The job: carry a Morse 2 centre forward 30 mm and press it against the work, without turning. Lengths are from the tailstock's nose, with the quill wound in.

The body has a 26 mm bore, 103.5 long; behind that it is wider and takes a screwed rear cap, whose front face stands at 110. A dog point, 5.5 mm across, stands up from below at 56; its tip is 10.8 mm from the axis. It should also end the forward travel. A 12 mm feed screw comes from behind with its tip at 64. It drives a nut 18.05 mm across and 16 long that ends at 107.5 and has a groove round its middle, 4.15 wide and 15 across. The centre's shank ends at 63; wound 1 mm further back it meets the screw, which pushes it out over another 1.5 mm. Two brass clamps press on the quill from above at 25.

Expect 2.6 kN of thrust and 5 Nm of twist in rough hands. Quantity: 500 a year.

A taper that is used daily and an outside that slides both wear, so I turn this in 42CrMo4, harden it and grind it to 25.97, which leaves 0.03 mm of play.

The Morse 2 socket is 67 mm deep. Behind it a 14 mm bore clears the feed screw, and the last 16 mm is opened to 18 for the nut. The nut is pressed in and swells the tube, so the outside is relieved to 25.7 there. Two M4 set screws through the wall enter the nut's groove and keep it from being pulled out.

A keyway 5.6 wide and 3 deep runs over the dog. The twist puts about 5/0.0119 = 420 N on its side. The slot is 38.5 long: its rear end stops the quill after exactly 30 mm, and 3 mm at the other end lets it go back far enough to eject the centre. The thinnest wall, 2.4 mm, lies between keyway and socket.

The part in build123d (millimetres):

```python
"""Quill."""

from math import hypot
from build123d import *

EDGE = 0.5  # broken edges and lead-ins
QUILL_D, QUILL_NOSE_Z, QUILL_END_Z, QUILL_TRAVEL, QUILL_BORE = 26, -1, 107.5, 30, 14
QUILL_PLAY, QUILL_TAIL_D = 0.03, 25.7  # relieved where the nut swells it
EJECT_GAP, EJECT_STROKE = 1, 1.5  # wound back, the screw's tip meets the centre and then pushes it out
MORSE_D = 17.78
MORSE_TAPER = 0.04995
MORSE_SOCKET_L = 67
DOG_X = 56
KEYWAY_DEPTH = 3
DOG_D = 5.5
FEED_NUT_D = 18
FEED_NUT_L = 16
NUT_SCREW_D = 4
NUT_SCREW_ANGLES = (90, 270)
FEED_NUT_Z = QUILL_END_Z - FEED_NUT_L


def morse_r(depth):
    return (MORSE_D - MORSE_TAPER * depth) / 2


def chamfered(*corners):
    """A half section from corners (r, z) or (r, z, chamfer)."""
    points = []
    for k, corner in enumerate(corners):
        if len(corner) == 2:
            points.append(corner)
            continue
        r, z, size = corner
        for other in (corners[k - 1], corners[(k + 1) % len(corners)]):
            share = size / hypot(other[0] - r, other[1] - z)
            points.append((r + (other[0] - r) * share, z + (other[1] - z) * share))
    return points


QUILL = chamfered(
    (MORSE_D / 2, QUILL_NOSE_Z), (QUILL_D / 2 - QUILL_PLAY / 2, QUILL_NOSE_Z, EDGE), (QUILL_D / 2 - QUILL_PLAY / 2, FEED_NUT_Z - 1), (QUILL_TAIL_D / 2, FEED_NUT_Z),
    (QUILL_TAIL_D / 2, QUILL_END_Z, EDGE), (FEED_NUT_D / 2, QUILL_END_Z, EDGE), (FEED_NUT_D / 2, FEED_NUT_Z), (QUILL_BORE / 2, FEED_NUT_Z),
    (QUILL_BORE / 2, QUILL_NOSE_Z + MORSE_SOCKET_L), (morse_r(MORSE_SOCKET_L), QUILL_NOSE_Z + MORSE_SOCKET_L))


def half_section(points, plane=Plane.XZ):
    with BuildSketch(plane) as section:
        Polygon(*points, align=None)
    return section.sketch


def radial(angle, r, z):
    """A place whose z points away from the axis, and whose x lies along it."""
    return Rot(0, 0, angle) * Location(Plane((r, 0, z), x_dir=(0, 0, 1), z_dir=(1, 0, 0)))


KEYWAY_BACK = EJECT_GAP + EJECT_STROKE + 0.5
KEYWAY_W, KEYWAY_L, KEYWAY_Z = DOG_D + 0.1, KEYWAY_BACK + QUILL_TRAVEL + DOG_D, DOG_X + (QUILL_TRAVEL - KEYWAY_BACK) / 2
NUT_SCREW_Z = FEED_NUT_Z + FEED_NUT_L / 2

with BuildPart() as quill:
    revolve(half_section(QUILL), Axis.Z)
    with BuildSketch(Plane(radial(180, QUILL_D / 2 - KEYWAY_DEPTH, KEYWAY_Z))):  # its rear end stops the quill
        SlotOverall(KEYWAY_L, KEYWAY_W)
    extrude(amount=KEYWAY_DEPTH, mode=Mode.SUBTRACT)
    with Locations(radial(NUT_SCREW_ANGLES[0], 0, NUT_SCREW_Z)):  # M4 through both walls
        Hole(NUT_SCREW_D / 2)

result = quill.part
```
